- Drives the wheel axle of a small toy from a motor pinion, slowing it between 4 and 5 times.
- Pinion: acetal, 10 teeth, module 0.5, 20 degrees, profile shift +0.4, not thinned; 13.7 mm between centres, which may come out 0.1 mm closer or 0.2 mm wider.
- Datum: the axle shoulder that the gear is pressed against. The pinion reaches from 1.2 mm inside it to 3.3 mm outside.
- Pressed on a 2 mm steel axle end, with knurl crests 2.2 mm across.
- A wheel's inner face stands 6 mm out from the shoulder.
- The floor is at least 12.3 mm below the axle.
- Torque 2.5 mN m, reversing about twelve times a second each way, unlubricated.
- 1,000 a year.

Forty-four teeth fit the given centres and give 4.4:1. The tip diameter is 23 mm, which stays at least 0.8 mm off the floor. The teeth are thinned by 0.1 mm for backlash, so they still run free when the centres come out 0.1 mm close.

Acetal runs dry against the acetal pinion at so small a load, though the two wear faster than acetal on steel or nylon would. One small mould makes teeth, hub and bore together. The tooth load is only 2.5 / 11 = 0.23 N, so a 2 mm face is enough; it lies within the pinion's length with over 1 mm to spare at each side.

A hub 5 mm across brings the length to 6 mm, so the gear also spaces the wheel. It tapers by 1 degree for release and blends into the disc with a 0.8 mm radius. The 1.95 mm bore opens to 2.35 mm at both ends, which clears the knurl and starts the gear straight.

CAD program (CadQuery, mm):

```python
"""Gear."""

import math
import cadquery as cq

AXLE_D = 2
PRESS = 0.05  # the bore is so much under the axle's diameter
BORE_MOUTH, BORE_LEAD = 0.2, 0.5  # a press bore's lead-in, which clears the knurl's crests: across and along
DRAFT = 1
BLEND = 0.4
MODULE, PRESSURE_ANGLE, ROOT_R = 0.5, 20, 0.15
BACKLASH = 0.1
GEAR_TEETH = 44
GEAR_W, GEAR_HUB_D, GEAR_L = 2, 5, 6


def polar(length, degrees):
    return length * math.cos(math.radians(degrees)), length * math.sin(math.radians(degrees))


def gear_outline(teeth, shift=0, thinning=0):
    """Involute teeth, one of them on +x."""
    pitch = MODULE * teeth / 2
    base, tip, root = pitch * math.cos(math.radians(PRESSURE_ANGLE)), pitch + (1 + shift) * MODULE, pitch - (1.25 - shift) * MODULE
    thickness = MODULE * (math.pi / 2 + 2 * shift * math.tan(math.radians(PRESSURE_ANGLE))) - thinning
    involute = lambda r: math.sqrt((r / base) ** 2 - 1) - math.acos(base / r)
    half = lambda r: math.degrees(thickness / (2 * pitch) + involute(pitch) - involute(r))
    step = 360 / teeth

    # the root fillet: its centre's radius and angle, its end on the flank and its middle
    centre = root + ROOT_R
    centre_at = half(centre) + math.degrees(ROOT_R / base)
    low = math.hypot(base, math.sqrt(centre**2 - base**2) - ROOT_R)
    turn = math.asin(base / centre) / 2
    x, y = centre - ROOT_R * math.cos(turn), ROOT_R * math.sin(turn)
    middle, middle_at = math.hypot(x, y), centre_at - math.degrees(math.atan2(y, x))

    radii = [low + (tip - low) * (k / 5) ** 1.5 for k in range(6)]
    outline = cq.Workplane("XY").moveTo(*polar(low, -half(low)))
    for at in (k * step for k in range(teeth)):
        outline = (
            outline
            .spline([polar(r, at - half(r)) for r in radii[1:]], includeCurrent=True)
            .threePointArc(polar(tip, at), polar(tip, at + half(tip)))
            .spline([polar(r, at + half(r)) for r in radii[-2::-1]], includeCurrent=True)
            .threePointArc(polar(middle, at + middle_at), polar(root, at + centre_at))
            .threePointArc(polar(root, at + step / 2), polar(root, at + step - centre_at))
            .threePointArc(polar(middle, at + step - middle_at), polar(low, at + step - half(low)))
        )
    return outline.close()


def shaft_bore(d, length):
    """A press bore along z, with a lead-in at each end."""
    r = (d - PRESS) / 2
    return (
        cq.Workplane("XZ")
        .polyline([(0, 0), (r + BORE_MOUTH, 0), (r, BORE_LEAD), (r, length - BORE_LEAD), (r + BORE_MOUTH, length), (0, length)])
        .close()
        .revolve(360, (0, 0), (0, 1))
    )


outline, bore = gear_outline(GEAR_TEETH, thinning=BACKLASH), shaft_bore(AXLE_D, GEAR_L)
hub = (
    cq.Workplane("XY", origin=(0, 0, GEAR_W))
    .circle(GEAR_HUB_D / 2)
    .extrude(GEAR_L - GEAR_W, taper=DRAFT)
)
gear = (
    outline.extrude(GEAR_W)
    .union(hub)
    .edges(cq.selectors.NearestToPointSelector((0, 0, GEAR_W)))
    .fillet(2 * BLEND)
    .cut(bore)
)

result = gear
```
